- Job: carries one end of the cross shaft on which a crawler's track frame swings a few degrees.
- Datum: the machine's centre plane, measured outward along the shaft.
- Hull plate: from 480 to 520 mm, with a 200 mm hole.
- Shaft: 139.75 mm in diameter. It runs through both sides of the hull and must slide in from one side.
- Track frame: its inner face stands at 770 mm and needs about 3 mm of side float.
- Load: 170 kN down and 170 kN fore-and-aft, 240 kN together, acting on the shaft at 1,000 mm.
- Both ends of the shaft must be held in one straight line after the hull is built.
- Mud and water outside.
- 10 a year.

The shaft needs support close to the track frame, so the boss reaches from the hull plate's inner face at 480 mm to 767 mm. That leaves the 3 mm of float.

It is turned from S355, which welds readily to the hull. A 199.6 mm spigot fills the plate's hole and a 260 mm shoulder stands against its outer face for the weld. From there the boss tapers to 190 mm.

If the boss took all the bending, the start of the thin end at 707 mm would see 240 kN × 0.293 m = 70 kN m, or 148 MPa. At the hull face it is 73 MPa.

Welding pulls the hull out of line, so the bore is first turned to 130 mm. Both bosses are then bored together to 140 mm on the welded hull. The 7 mm chamfers of the rough bore leave a 2 mm lead-in after boring.

The part in FreeCAD (millimetres):

```python
"""Pivot boss."""

import math
import FreeCAD as App
import Part
from FreeCAD import Vector


def polar(r, angle, at=(0, 0)):
    return at[0] + r * math.cos(math.radians(angle)), at[1] + r * math.sin(math.radians(angle))


def heading(a, b):
    return math.degrees(math.atan2(b[1] - a[1], b[0] - a[0]))


GAUGE = 2000
BEAM_IN = 130
BEAM_W = 100
BEAM_OUT = BEAM_IN + BEAM_W
PIVOT_FLOAT = 3
PIVOT_D = 140
PIVOT_BOSS_D = 200
HULL_IN = 480
HULL_T = 40
HULL_OUT = HULL_IN + HULL_T


def profile(points):
    """The half section of a round piece, from (diameter, z); a third number chamfers that corner."""
    flat, corners = [(p[0] / 2, p[1]) for p in points], []
    for a, b, c, p in zip(flat[-1:] + flat[:-1], flat, flat[1:] + flat[:1], points):
        corners += [polar(p[2], heading(b, a), b), polar(p[2], heading(b, c), b)] if len(p) > 2 else [b]
    return Part.Face(Part.makePolygon([Vector(x, 0, z) for x, z in corners + corners[:1]]))


def make_pivot_boss_blank():
    end, spigot, rough = GAUGE / 2 - BEAM_OUT - PIVOT_FLOAT, PIVOT_BOSS_D - 0.4, PIVOT_D - 10
    section = profile([(rough, HULL_IN, 7), (spigot, HULL_IN, 2), (spigot, HULL_OUT), (260, HULL_OUT), (260, HULL_OUT + 30), (190, end - 60), (190, end, 2), (rough, end, 7)])
    return section.revolve(Vector(0, 0, 0), Vector(0, 0, 1), 360)


piece = make_pivot_boss_blank()
bore = Part.makeCylinder(PIVOT_D / 2, GAUGE / 2)
piece = piece.cut(bore)  # both bosses are bored in line on the welded hull

result = piece
Part.show(result)
```
